This is the driven piston and rod of a 16 mm air gripper. Datum: the axis of a 2.47 mm cross pin near the rod's front end; distances run backwards from it.

The pin carries a roller 4.3 long. Two finger arms, 4.16 thick together, straddle it and sweep back to 4.9. A second piston slides on the rod, with a 7.5 bore and a 7.1 × 1.6 O-ring that must go on over the front end uncut. When open, its rear face stops at 21.6 against a 1 mm rubber ring that this piston carries.

When shut, a rubber pad 14 across stops this piston at about 31.8, and a 7.5 mm post inside the pad reaches forward to 27.3. The head carries a 13.2 × 1.5 O-ring, a split guide ring 16 × 14.4 × 1.5 and a rubber magnet 14.6 × 11 × 2.5.

Force is 141 N forward and 110 N back; stroke 2.84 mm. Keep it light.

Head and rod are one piece of stainless 303, turned from bar. The head is 15.8 mm, so that only its guide ring and seal touch the bore. The magnet's groove is open to a 12 mm lip in front, over which the magnet stretches.

The 7.42 mm rod has a slot 4.4 wide and 9 deep. Its floor is 5.5 behind the pin, clear of the arms. Two prongs of 1.5 mm remain. The pin's hole is countersunk by 0.3 in one and rounded by 0.2 in the other, and the pin bears on them with 141 / (2.5 × 2.5), about 23 MPa.

The second piston's O-ring has to cross that slot. A 15° lead-in starts at 6.8 mm, under the ring's 7.1 bore, and a waist of the same 6.8 carries the ring over the slot's sharp floor. But the squeezed ring slides over the slot's long outer edges and the pin hole's mouths at the full 7.42 mm. Left sharp, the slot's edges, of about 54°, and the mouth without a countersink could cut it. That mouth is therefore rounded by 0.2 mm, and the slot's edges by 0.4. Their round runs straight along the rod, so it takes less off the ramps: where the ring first touches, at 7.1 mm, a round of 0.2 would leave a corner of about 100°, and 0.4 leaves a blunt 126°. All these edges and the countersink's rim are polished.

An 11 mm hollow, 5 deep, clears the post by 0.5 mm. From there a 5.5 mm pocket runs up the rod and saves about 3.5 g.

CAD program (FreeCAD, mm):

```python
"""Main piston. Z runs forwards from the head's rear face; the cross pin's axis lies at Z = 31.8, along Y."""

import math
import FreeCAD as App
import Part
from FreeCAD import Vector

DRILL_POINT = 118
BREAK = 0.2  # broken edges
LEAD = 0.3  # lead-in chamfers for assembly
COATED = 0.08  # play of the rod in the second piston's bore, before that is hard anodised
PIN_D = 2.5
SEAL_ROOT_D, SEAL_GROOVE_W = 13.3, 2
ROD_BORE = 7.5
ROD_D, ROD_NOSE, ROD_CHAMFER = ROD_BORE - COATED, 3.5, 0.3
ROD_SLOT_W = 4.4
ROD_SLOT_DEPTH = 9
SLOT_ROUND = 0.4  # along the slot's outer edges, which the rod seal slides over; polished
ROD_LEAD_ANGLE, ROD_BLEND = 15, 2  # the rod seal's lead-in to ISO 3601-2 starts under the ring's bore, and is rounded into the rod
WAIST_W = 1  # a waist with the same ramps takes the floor of the slot under the ring's bore too
PISTON_PIN_AT = 31.8
PISTON_L = PISTON_PIN_AT + ROD_NOSE
PISTON_D, PISTON_HEAD_L = 15.8, 9.2
WEAR_AT, WEAR_GROOVE_W, WEAR_ROOT_D = 0.8, 1.6, 14.4
PISTON_SEAL_AT = 3.1
MAGNET_BORE = 11
MAGNET_AT, MAGNET_GROOVE_W = 5.8, 2.6
LIP_D = 12  # the rubber magnet is stretched over it
HOLLOW_D, HOLLOW_DEPTH = 11, 5
POCKET_D, POCKET_DEPTH = 5.5, 23  # lightens the steel rod


def tan(degrees):
    return math.tan(math.radians(degrees))


def point_length(d):
    """Length of a twist drill's point."""
    return d / 2 / tan(DRILL_POINT / 2)


ROD_LEAD_D, ROD_LEAD_L = ROD_D - 2 * ROD_CHAMFER, ROD_CHAMFER / tan(ROD_LEAD_ANGLE)
WAIST_AT = PISTON_L - ROD_SLOT_DEPTH - WAIST_W / 2


def half_section(*corners):
    """A face of (diameter, z) corners, to be revolved about Z."""
    points = [Vector(d / 2, 0, z) for d, z in corners]
    return Part.Face(Part.makePolygon(points + points[:1]))


def slot_outline(z):
    """The slot in plan, with mouths that flare round the prongs' edges."""
    half, reach = ROD_SLOT_W / 2, ROD_D / 2 + 0.01  # a hair over the rod, so that the rounds cross its surface cleanly
    y = half + SLOT_ROUND
    x = math.sqrt((reach - SLOT_ROUND)**2 - y**2)  # x and y: centre of a round
    scale = reach / (reach - SLOT_ROUND)
    end_x, end_y = x * scale, y * scale
    middle = (math.atan2(y, x) - math.pi / 2) / 2  # direction of the round's middle
    mid_x, mid_y = x + SLOT_ROUND * math.cos(middle), y + SLOT_ROUND * math.sin(middle)
    side = [
        Part.LineSegment(Vector(-ROD_BORE, end_y, z), Vector(-end_x, end_y, z)).toShape(),
        Part.Arc(Vector(-end_x, end_y, z), Vector(-mid_x, mid_y, z), Vector(-x, half, z)).toShape(),
        Part.LineSegment(Vector(-x, half, z), Vector(x, half, z)).toShape(),
        Part.Arc(Vector(x, half, z), Vector(mid_x, mid_y, z), Vector(end_x, end_y, z)).toShape(),
        Part.LineSegment(Vector(end_x, end_y, z), Vector(ROD_BORE, end_y, z)).toShape(),
        Part.LineSegment(Vector(ROD_BORE, end_y, z), Vector(ROD_BORE, -end_y, z)).toShape()]
    other_side = [edge.rotated(Vector(0, 0, 0), Vector(0, 0, 1), 180) for edge in side]
    return Part.Face(Part.Wire(side + other_side))


section = half_section(
    (HOLLOW_D, 0), (PISTON_D - 2 * BREAK, 0), (PISTON_D, BREAK),
    (PISTON_D, WEAR_AT), (WEAR_ROOT_D, WEAR_AT),
    (WEAR_ROOT_D, WEAR_AT + WEAR_GROOVE_W), (PISTON_D, WEAR_AT + WEAR_GROOVE_W),
    (PISTON_D, PISTON_SEAL_AT), (SEAL_ROOT_D, PISTON_SEAL_AT),
    (SEAL_ROOT_D, PISTON_SEAL_AT + SEAL_GROOVE_W), (PISTON_D, PISTON_SEAL_AT + SEAL_GROOVE_W),
    (PISTON_D, MAGNET_AT), (MAGNET_BORE, MAGNET_AT),
    (MAGNET_BORE, MAGNET_AT + MAGNET_GROOVE_W), (LIP_D, MAGNET_AT + MAGNET_GROOVE_W),
    (LIP_D, PISTON_HEAD_L - BREAK), (LIP_D - 2 * BREAK, PISTON_HEAD_L), (ROD_D, PISTON_HEAD_L),
    (ROD_D, WAIST_AT - ROD_LEAD_L), (ROD_LEAD_D, WAIST_AT), (ROD_LEAD_D, WAIST_AT + WAIST_W), (ROD_D, WAIST_AT + WAIST_W + ROD_LEAD_L),
    (ROD_D, PISTON_L - ROD_LEAD_L), (ROD_LEAD_D, PISTON_L), (0, PISTON_L),
    (0, POCKET_DEPTH + point_length(POCKET_D)), (POCKET_D, POCKET_DEPTH), (POCKET_D, HOLLOW_DEPTH), (HOLLOW_D, HOLLOW_DEPTH))
piston = section.revolve(Vector(0, 0, 0), Vector(0, 0, 1), 360)
rod_edges = [edge for edge in piston.Edges
             if isinstance(edge.Curve, Part.Circle) and math.isclose(edge.Curve.Radius, ROD_D / 2, abs_tol=1e-6)
             and edge.CenterOfMass.z > WAIST_AT / 2]
piston = piston.makeFillet(ROD_BLEND, rod_edges)

# The pin's hole, countersunk for the head, and rounded at its far mouth for the rod seal
inwards = Vector(0, -1, 0)
piston = piston.cut(Part.makeCylinder(PIN_D / 2, 2 * ROD_BORE, Vector(0, ROD_BORE, PISTON_PIN_AT), inwards))
sink = PIN_D / 2 + 2 * LEAD  # radius of the 90 degree countersink at LEAD outside the rod
piston = piston.cut(Part.makeCone(sink, 0, sink, Vector(0, ROD_D / 2 + LEAD, PISTON_PIN_AT), inwards))
far_mouth = [edge for edge in piston.Edges if edge.CenterOfMass.y < -ROD_D / 4]
piston = piston.makeFillet(BREAK, far_mouth)

# The slot for the arms and the roller, with a lead-in at its mouth
slot = slot_outline(PISTON_L - ROD_SLOT_DEPTH)
piston = piston.cut(slot.extrude(Vector(0, 0, ROD_SLOT_DEPTH)))
mouth = ROD_SLOT_W / 2 + LEAD
lead_in = Part.Face(Part.makePolygon([
    Vector(-ROD_BORE, 0, PISTON_L - mouth), Vector(-ROD_BORE, mouth, PISTON_L),
    Vector(-ROD_BORE, -mouth, PISTON_L), Vector(-ROD_BORE, 0, PISTON_L - mouth)]))
piston = piston.cut(lead_in.extrude(Vector(2 * ROD_BORE, 0, 0)))

result = piston
Part.show(result)
```
